Pressed down with 390 N, this pad keeps a paper sack of cement from sliding off a gripper's forks. It hangs on an air cylinder's yoke, 60 x 66 mm with four M6 threads at 40 x 48 mm, and the sack's middle lies 65 mm to one side of the cylinder's axis, along the 48 mm spacing. When raised, it meets the cylinder's 66 mm square end block 12 mm above the yoke's face, and an air fitting 38 mm from the axis whose underside is 17 mm above that face. Sacks are up to 750 mm long, and 600 pads are needed a year.

The pad hangs off-centre, so its long end is the problem. At 360 mm long it covers about half the sack, and 221 mm of it reach past the last screws. Spread evenly, 390 N bends it there with 26.5 N m. A flat strip of 2 mm sheet would see about 540 MPa and stay bent. With both long edges folded up 18 mm, the same sheet sees about 75 MPa.

The folded edges also have to pass the cylinder. The pad is 74 mm wide, 70 mm inside, so they rise round the end block with 2 mm on each side and stop 1 mm lower than the air fitting.

Laser and press brake make it from one blank of 304, which needs no paint to wear off on the sacks. The folds leave 4 mm outer radii, so no sharp long edge meets the paper. The two short ends have no fold, and a 750 mm sack reaches 195 mm past each and bulges up there, so a square cut could cut the paper. The lower edge of each end therefore has a 1 mm radius, half the sheet's thickness. It is ground on the blank before it is folded, while the edge is still straight, and the other cut edges are deburred.

The part in CadQuery (millimetres):

```python
"""Press pad. The origin is at the sack's middle, on the face that meets the sack, with z up.
The yoke's face is at z = 2 and the cylinder's axis at x = 0, y = 65; of PRESS_AT, only the 65 counts here."""

import cadquery as cq

CLEAR = {3: 3.4, 4: 4.5, 5: 5.5, 6: 6.6, 8: 9, 10: 11, 12: 13.5, 16: 17.5, 20: 22, 24: 25}
PRESS_AT = (200, 65)
PAD = (74, 360, 18, 2)
END_ROUND = 1  # on the sack's side of both short ends, ground on the blank before it is folded; the other cut edges are deburred


def channel(wide, long, high, t):
    """A bent channel that stands on z = 0 and runs along y, with an inside radius of one thickness."""
    outside = (
        cq.Workplane("XY")
        .box(wide, long, high, centered=(True, True, False))
        .edges("|Y").edges("<Z").fillet(2 * t)
    )
    inside = (
        cq.Workplane("XY", origin=(0, 0, t))
        .box(wide - 2 * t, long, high - t, centered=(True, True, False))
        .edges("|Y").edges("<Z").fillet(t)
    )
    return outside.cut(inside)


PAD_HOLES = [(x, y) for x in (-20, 20) for y in (-24, 24)]

wide, long, high, t = PAD
pad = (
    channel(wide, long, high, t)
    .faces("<Z").edges("|X").fillet(END_ROUND)  # it runs on round the folds and up their ends
    .copyWorkplane(cq.Workplane("XY", origin=(0, PRESS_AT[1], t)))
    .pushPoints(PAD_HOLES)
    .hole(CLEAR[6], t)
)

result = pad
```
